Ballast for an underwater vehicle hangs outside its hull, and needs a carrier under the stern. Datum: the axis of the front of two posts on the centre line; distances run aft.

- Posts: 24 mm across, at 0 and 327 mm, lower faces level, each taking an M8 hexagon screw from below, with a head 5.3 mm high.
- Weights: up to nine of 1.9 kg, each 25 mm along the carrier and 190 mm across, on its top. Each takes two M8 countersunk screws from below, 13 mm either side of the centre line. Places are wanted every 26 mm from 389 to 805 mm.
- Two zinc discs, 36 mm, on top at 116 and 196 mm, with M6 screws.
- The ground is 22 mm below the posts' faces.
- Hands reach up past both sides into a 180 mm wide hull opening between 521 and 636 mm.

Worst case: seven weights in the aftmost places, hanging in air. Sea water; 12 a year.

Everything behind the second post is a cantilever. Seven weights of 18.6 N and the rail itself put 55 N m on it. A flat bar of 60 × 15 mm in 6061-T6, less the 9 mm screw hole, has 1,910 mm³ there: 29 MPa, and about 36 MPa at the first countersunk pair.

Sag matters more. The bar leaves 7 mm to the ground, and its tip drops about 6 mm in air, counting the slope at the rear post. In water the weights pull less. I accept that: a wider bar would take room from the hands, which now have 60 mm on each side.

The bar is sawn to 840 mm, from 20 mm ahead of the front post to 15 mm behind the last place. Seventeen pairs of holes are countersunk from below, so no weight screw stands out toward the ground. The heads of the two post screws do, by 5.3 mm, and clear it by 1.7 mm; a cap screw's head of 8 mm would not. Two M6 threads take the zinc discs. The bar is anodised, except for a bare seat of 36 mm under each zinc disc: the oxide insulates, and a disc that sat on it would protect next to nothing.

The model, in build123d:

```python
"""Keel rail. Carries the ballast under the stern, between the skids, where it rights the vehicle, weighs against the bow and is changed without opening anything.
x runs to port, y aft and z up; the front post's axis is at y = 804, and the posts' lower faces are at z = -319."""

from math import radians, tan
from typing import NamedTuple
from build123d import *

UP = (0, 0, 1)
DOWN = (0, 0, -1)
SIDES = (-1, 1)  # starboard, port
LOW = (Align.CENTER, Align.CENTER, Align.MIN)
PITCH = {3: 0.5, 4: 0.7, 5: 0.8, 6: 1, 8: 1.25, 10: 1.5, 16: 2}
TAP_DRILL = {3: 2.5, 4: 3.3, 5: 4.2, 6: 5, 8: 6.8, 10: 8.5, 16: 14}
CLEAR = {3: 3.4, 4: 4.5, 5: 5.5, 6: 6.6, 8: 9, 10: 11, 16: 17}
SINK = 2.24  # ISO 10642 head over its thread
PLATE = 15
FOAM_T = 104
FOAM_BAYS = (2, 3, 2)
FIRST_RIB = 581
RIBS = [FIRST_RIB + sum(n * FOAM_T + PLATE for n in FOAM_BAYS[:k]) for k in range(3)]
POST_RIBS = RIBS[1:]
POST_SEAT = -198
KEEL_SEAT = -226
KEEL_W, KEEL_T, KEEL_SPAN = 60, 15, (784, 1624)
WEIGHT_W = 25
WEIGHT_SCREW = 13
WEIGHT_PLACES = [KEEL_SPAN[1] - 15 - k * (WEIGHT_W + 1) for k in range(17)]
KEEL_ANODES = (920, 1000)
SKID_Z = -316
SKID_H = 50
POST_L = POST_SEAT - SKID_Z - SKID_H / 2


class Bore(NamedTuple):
    """A drilled hole: its mouth, the way out of it, the drill and its depth; tapped or countersunk if given."""
    at: tuple
    out: tuple
    d: float
    depth: float
    tap: float = 0
    tap_depth: float = 0
    sink: float = 0
    pitch: float = 0
    through: bool = False

    def seat(self, lift=0):
        return facing(Vector(self.at) + Vector(self.out) * lift, self.out)


def facing(at, way):
    return Location(Plane(at, z_dir=way))


def tapped_through(at, out, m, thick):
    return Bore(at, out, TAP_DRILL[m], thick + 2.5 * PITCH[m], m, thick, through=True)


def clearance(at, out, m, thick, sunk=False):
    return Bore(at, out, CLEAR[m], thick + 0.5, sink=SINK * m * sunk)


def drill(bores):
    """Cuts the holes from the part being built."""
    tools = []
    for b in bores:
        r, top = b.d / 2, (b.tap or b.d) / 2
        side = [(b.sink / 2, 0), (top, top - b.sink / 2)] if b.sink else [(top, 0)]
        side += [(top, -b.tap_depth), (r, -b.tap_depth)] if b.tap else []
        outline = Wire.make_polygon([(x, 0, z) for x, z in [(0, 0), *side, (r, -b.depth), (0, -b.depth - r * tan(radians(31)))]])
        tools.append(b.seat() * Solid.revolve(Face(outline), 360, Axis.Z))
    add(tools, mode=Mode.SUBTRACT)


KEEL_TOP = KEEL_SEAT - POST_L  # the lower faces of its two posts, which are as long as the skids' posts
KEEL_SCREWS = [clearance((0, y, KEEL_TOP - KEEL_T), DOWN, 8, KEEL_T) for y in POST_RIBS]
KEEL_WEIGHT_HOLES = {y: [clearance((s * WEIGHT_SCREW, y, KEEL_TOP - KEEL_T), DOWN, 8, KEEL_T, sunk=True) for s in SIDES] for y in WEIGHT_PLACES}
KEEL_ANODE_HOLES = [tapped_through((0, y, KEEL_TOP), UP, 6, KEEL_T) for y in KEEL_ANODES]
KEEL_HOLES = KEEL_SCREWS + KEEL_ANODE_HOLES + [b for pair in KEEL_WEIGHT_HOLES.values() for b in pair]
width = KEEL_W
thick = KEEL_T
span = KEEL_SPAN
bottom = KEEL_TOP - KEEL_T
holes = KEEL_HOLES

with BuildPart() as bar:
    with Locations((0, sum(span) / 2, bottom)):
        Box(width, span[1] - span[0], thick, align=LOW)
    drill(holes)

result = bar.part
```
